Design the metal heart of a shaker's exchangeable block, which warms 24 closed 1.5 ml tubes; 2,000 a year. Origin: on its underside, at the middle of the 24 tubes and of the heating plate, y to the rear.

- Tubes: 6 × 4 at 18 mm pitch, 10.8 mm across. The lowest 18 mm taper to 4.8 mm, at 9.5° per side.
- It rests on a heating plate of 130 × 72 mm.
- Two studs with M4 threads hang from it at (±57, 0) and hold it against 120 N of side pull.
- The plastic shroud's bosses stand on it at (±62.5, ±18), 6 mm up. M3 screws rise into them from below, and no head may touch the plate.
- A foam gasket lies on its top, 31 mm up, and 6 mm of foam surrounds it.
- An identifier board, 20 × 8 × 0.8 mm, sits flush in the underside at (0, −42).
- The shroud leaves 145 mm across, 56 in front and 46 behind.

A 100 W heater must bring it from 20 to 95 °C well within 20 minutes. Spills happen.

Every tube should touch metal where its sample is. Each well is 11.2 mm wide, an easy fit, and ends in a cone of the tube's own 9.5°. The tube seats on this cone with its tip 0.4 mm clear of the floor, so heat crosses by contact.

I mill the core from 6061-T6, which conducts well, and anodise it. The body is 105 × 69 mm, just enough to leave 1.9 mm outside the outer wells, and 2 mm remain under them. It comes to about 0.55 kg, or 500 J/K, so 100 W lift it by 75 K in 500 × 75 / 100 = 375 s before losses.

A flange of 136 × 88 × 6 mm covers the whole heating plate. It carries the studs' threads and the shroud's bosses, and reaches further forward to hold the identifier board in a 0.8 mm deep pocket. The screws are countersunk from below, so that the contact face stays flat.

CAD program (CadQuery, mm):

```python
"""Core. Its underside lies at z = 134, not at 0."""

import math
import cadquery as cq


def four(x, y, about=(0, 0)):
    return [(about[0] + i * x, about[1] + j * y) for j in (-1, 1) for i in (-1, 1)]


M3_HOLE = 3.4
M3_SINK = 6.9
BOARD_R = 1.5
PLATE_Z = 134
STUDS = [(-57, 0), (57, 0)]
CODE = (20, 8, 0.8)
CODE_Y = -42
POCKET_PLAY = 0.2
PITCH, WELL_COLUMNS, WELL_ROWS = 18, 6, 4
WELLS = [((i - (WELL_COLUMNS - 1) / 2) * PITCH, (j - (WELL_ROWS - 1) / 2) * PITCH) for j in range(WELL_ROWS) for i in range(WELL_COLUMNS)]
WELL_D, WELL_Z, WELL_CONE, WELL_ANGLE, WELL_TIP = 11.2, 136, 19.5, 9.5, 2.5  # tube 1.5 hole
CORE, CORE_R, CORE_Z, FLANGE, FLANGE_Y, FLANGE_R, FLANGE_T = (105, 69), 4, 165, (136, 88), -3.5, 6, 6
BLOCK_SCREWS = four(62.5, 18)


def rounded(size, r, at, height):
    return (
        cq.Workplane("XY", origin=at)
        .rect(*size)
        .extrude(height)
        .edges("|Z")
        .fillet(r)
    )


WELL_FLOOR_R = WELL_D / 2 - WELL_CONE * math.tan(math.radians(WELL_ANGLE))
# distance from the floor corner to each end of the tip radius
TIP_SETBACK = WELL_TIP * math.tan(math.radians(90 - WELL_ANGLE) / 2)

well = (
    cq.Workplane("XZ")
    .moveTo(0, WELL_Z)
    .lineTo(WELL_FLOOR_R - TIP_SETBACK, WELL_Z)
    .tangentArcPoint(
        (
            WELL_FLOOR_R + TIP_SETBACK * math.sin(math.radians(WELL_ANGLE)),
            WELL_Z + TIP_SETBACK * math.cos(math.radians(WELL_ANGLE)),
        ),
        relative=False,
    )
    .lineTo(WELL_D / 2, WELL_Z + WELL_CONE)
    .lineTo(WELL_D / 2, CORE_Z - 0.5)
    .lineTo(WELL_D / 2 + 0.5, CORE_Z)
    .lineTo(0, CORE_Z)
    .close()
    .revolve(360, (0, 0), (0, 1))
)
wells = cq.Workplane("XY").pushPoints(WELLS).eachpoint(lambda loc: well.val().moved(loc), True)

core = (
    rounded(FLANGE, FLANGE_R, (0, FLANGE_Y, PLATE_Z), FLANGE_T)
    .union(rounded(CORE, CORE_R, (0, 0, PLATE_Z), CORE_Z - PLATE_Z))
    .cut(wells)
)
core = (
    core.faces("<Z")
    .workplane(origin=(0, 0, PLATE_Z))
    .pushPoints(BLOCK_SCREWS)
    .cskHole(M3_HOLE, M3_SINK, 90)
)
core = (
    core.faces("<Z")
    .workplane(origin=(0, 0, PLATE_Z))
    .pushPoints(STUDS)
    .hole(4)  # M4
)
core = core.cut(
    rounded([s + POCKET_PLAY for s in CODE[:2]], BOARD_R + POCKET_PLAY / 2, (0, CODE_Y, PLATE_Z), CODE[2])
)

result = core
```
